A toy robot's eyes are blue lamps that shine through a dark pane in its face. Design the pane.

Datum: z forward from the plane that splits the head, x = 0 in the middle, y = 0 at the window's lower edge.

- The window is 34.8 mm wide at y = 0 and 37.6 mm at y = 11.4, with 0.8 mm corners, measured at z = 14. Its sides close by 3 degrees toward the front.
- The face round it is nearly elliptical: 20.7 mm half width and 20.4 mm deep at y = 3.3, then 21.1 and 20.7 mm at y = 10.3. Its wall reaches 0.6 mm outside that surface and 1.8 mm inside it.
- The lamps' board faces forward at z = 9 and reaches 14 mm to each side.
- The lamps must show when lit, and the board must stay hidden when they are off.
- A child must not be able to pull the pane out, and it must survive falls.
- The pane is fitted from inside, before the head is closed. 200,000 a year.

The pane has to pass light, hide what lies behind it and survive falls. Smoked polycarbonate does all three, where acrylic would crack sooner. It is injection moulded.

A plug fills the window with 0.12 mm of room all round and ends 0.4 mm below the face round it. Behind the wall it widens into a brim 1.2 mm thick, which reaches 1.5 mm above and below the window and runs back to z = 6 at the sides. The brim follows the inside of the face at 0.08 mm, the room for cement. Pulled from outside, the pane bears on its brim, not on the glue. Pushed inward, it is held by the cement alone, so the bond needs a push test.

The gate sits on one side end of the pane, at z = 6, where the wall hides it. That end is about 1.7 mm thick, half as thick as the plug, and leads straight into it. A gate on the 1.2 mm brim above or below the window would not do: the brim would freeze before the plug was packed, and the face would sink. The first mouldings must still be looked over for sinks. The plug is about 3.3 mm thick, nearly three times the brim, and sets the cooling time.

CAD program (build123d, mm):

```python
"""Visor. z is as in the brief, but y is the height above the floor: the brief's y = 0 is y = 232.7 here."""

import math
from bisect import bisect
from itertools import accumulate
from build123d import *

FRONT = 0
WALL = 1.8
DRAFT = 1.2
SKIN_DRAFT = 2.0
SHUT_DRAFT = 3.0
TRIM, BOND = 1.2, 0.08  # thickness of the brim, and of the cement in front of it
ABOVE, BELOW = 40, -1  # heights that clear the head's front half
HEAD = [(y, -w, w, *rest) for y, w, *rest in [
    (213.6, 3.5, 5, 3, 2), (215, 7.5, 10, 6.5, 2), (218.3, 12, 14.3, 11, 2), (223, 16, 17.3, 15, 2.1), (229, 19, 19.3, 18.5, 2.1), (236, 20.7, 20.4, 20.8, 2.1),
    (243, 21.1, 20.7, 21.5, 2.1), (249, 20.3, 19.8, 20.6, 2.1), (254, 18.2, 17.4, 18.3, 2.1), (258.5, 14.3, 13.4, 14.3, 2), (261.8, 8.8, 8.4, 8.8, 2), (263.1, 3, 3, 3, 2)]]
VISOR_HALF = [(17.4, 232.7, 0.8), (18.8, 244.1, 0.8)]
VISOR_BRIM, VISOR_Z = 1.5, 6


def tan(degrees):
    return math.tan(math.radians(degrees))


def even(rows, count):
    """Rows at even steps, on smooth curves through the given ones."""
    steps = [math.hypot(b[0] - a[0], max(abs(v - u) for u, v in zip(a[1:4], b[1:4]))) for a, b in zip(rows, rows[1:])]
    rates = [[(v - u) / h for u, v in zip(a, b)] for a, b, h in zip(rows, rows[1:], steps)]
    inner = [[(p * k + q * h) / (h + k) for p, q in zip(a, b)] for a, b, h, k in zip(rates, rates[1:], steps, steps[1:])]
    slopes = [[2 * r - s for r, s in zip(rates[0], inner[0])], *inner, [2 * r - s for r, s in zip(rates[-1], inner[-1])]]
    out = []
    for i in range(count):
        s, k = i * sum(steps) / (count - 1), 0
        while k < len(steps) - 1 and s > steps[k]:
            s, k = s - steps[k], k + 1
        t, h = s / steps[k], steps[k]
        out.append([(1 + 2 * t) * (1 - t) ** 2 * a + t * (1 - t) ** 2 * h * p + t * t * (3 - 2 * t) * b + t * t * (t - 1) * h * q
                    for a, b, p, q in zip(rows[k], rows[k + 1], slopes[k], slopes[k + 1])])
    return out


def arch(y, x0, x1, depth, fullness, slope, egg, spans=16, fine=600):
    """Evenly spaced points over one half section, and its two directions at the parting. egg would deepen the end at x0 and square the one at x1; it is 0 here."""
    middle, half = (x0 + x1) / 2, (x1 - x0) / 2
    lean, curve = min(slope * depth, half / 2), []
    for k in range(fine + 1):
        c, s = math.cos(k * math.pi / fine), math.sin(k * math.pi / fine)
        n = fullness + 12 * egg * (c > 0)
        r = (abs(c) ** n + abs(s) ** n) ** (-1 / n)
        curve.append(Vector(middle + (half - lean * r * s) * r * c, y, depth * r * s * (1 - egg * r * c)))
    run = [0, *accumulate((b - a).length for a, b in zip(curve, curve[1:]))]
    spots = [(bisect(run, s := run[-1] * k / spans) - 1, s) for k in range(1, spans)]
    points = [curve[0], *(curve[i] + (curve[i + 1] - curve[i]) * ((s - run[i]) / (run[i + 1] - run[i])) for i, s in spots), curve[-1]]
    return points, [Vector(-lean, 0, way * depth).normalized() for way in (1, -1)]


def body(rows, side, inset=0.0, egg=0.0):
    """One half of a sculpted body, lofted through its rows and a little past the parting. inset moves its skin in, or out if negative."""
    count = min(2 * len(rows), 18)
    rows = even([(*r[:3], r[3 + side], r[5]) for r in rows], count)
    near = [(max(k - 1, 0), min(k + 1, count - 1)) for k in range(count)]
    steep = [min(math.hypot(1, max(abs(rows[b][i] - rows[a][i]) for i in (1, 2)) / (rows[b][0] - rows[a][0])), 4) for a, b in near]
    arches = [arch(*row, tan(SKIN_DRAFT) * s, egg) for row, s in zip(rows, steep)]
    wires = []
    for k, (a, b) in enumerate(near):
        points, ways = arches[k]
        tangents = [ways[0], *(q - p for p, q in zip(points, points[2:])), ways[1]]
        points = [p - (v - u).cross(t).normalized() * inset for p, u, v, t in zip(points, arches[a][0], arches[b][0], tangents)]
        if k in (0, count - 1):
            level = sum(p.Y for p in points) / len(points)
            points = [Vector(p.X, level, p.Z) for p in points]
        ways = [ways[0] * (points[1] - points[0]).length, ways[1] * (points[-1] - points[-2]).length]
        points = [points[0] - ways[0], *points, points[-1] + ways[1]]
        top = Edge.make_spline(points, ways, parameters=list(range(len(points))), scale=False)
        wires.append(Wire([top, Edge.make_line(points[-1], points[0])]))
    return Solid.make_loft(wires)


def whole(half):
    """A symmetric outline from its right side."""
    return [*half, *((-x, *rest) for x, *rest in half[::-1] if x)]


def box(x0, x1, y0, y1, radius=0):
    return [(x0, y0, radius), (x1, y0, radius), (x1, y1, radius), (x0, y1, radius)]


def outline(corners, inset=0.0, z=0.0):
    """The closed line through the corners, moved in by inset."""
    points, turns = [Vector(c[0], c[1], z) for c in corners], []
    for k, corner in enumerate(corners):
        a, b = (points[k] - points[k - 1]).normalized(), (points[(k + 1) % len(points)] - points[k]).normalized()
        angle, inward = math.atan2(a.cross(b).Z, a.dot(b)), Vector(0, 0, 1).cross(a + b).normalized()
        tip = points[k] + inward * (inset / math.cos(angle / 2))
        if len(corner) > 2 and corner[2]:
            radius = max(corner[2] - math.copysign(1, angle) * inset, 0.1)
            leg, rise = radius * abs(math.tan(angle / 2)), math.copysign(radius / math.cos(angle / 2) - radius, angle)
            turns.append([tip - a * leg, tip + inward * rise, tip + b * leg])
        else:
            turns.append([tip])
    edges = []
    for turn, following in zip(turns, [*turns[1:], turns[0]]):
        edges += [Edge.make_three_point_arc(*turn)] if len(turn) > 1 else []
        edges.append(Edge.make_line(turn[-1], following[0]))
    return Wire(edges)


def prism(corners, z0=BELOW, z1=ABOVE, inset=0.0, draft=DRAFT, true_at=None):
    """An outline raised from z0 to z1. It narrows upward by draft, and has its size at true_at (the parting, or z0 above it)."""
    true_at = max(z0, 0) if true_at is None else true_at
    return Solid.make_loft([outline(corners, inset + (z - true_at) * tan(draft), z) for z in (z0, z1)], ruled=True)


def visor_window(inset=0.0, z0=BELOW):
    return prism(whole(VISOR_HALF), z0, 24, inset, SHUT_DRAFT, 14)


low, high = VISOR_HALF[0][1] - VISOR_BRIM, VISOR_HALF[1][1] + VISOR_BRIM
with BuildPart() as part:
    add(body(HEAD, FRONT, -0.2) & visor_window(0.12, VISOR_Z))
    add(body(HEAD, FRONT, WALL + BOND) & prism(box(-22, 22, low, high), VISOR_Z))
    add(body(HEAD, FRONT, WALL + BOND + TRIM), mode=Mode.SUBTRACT)

result = part.part
```
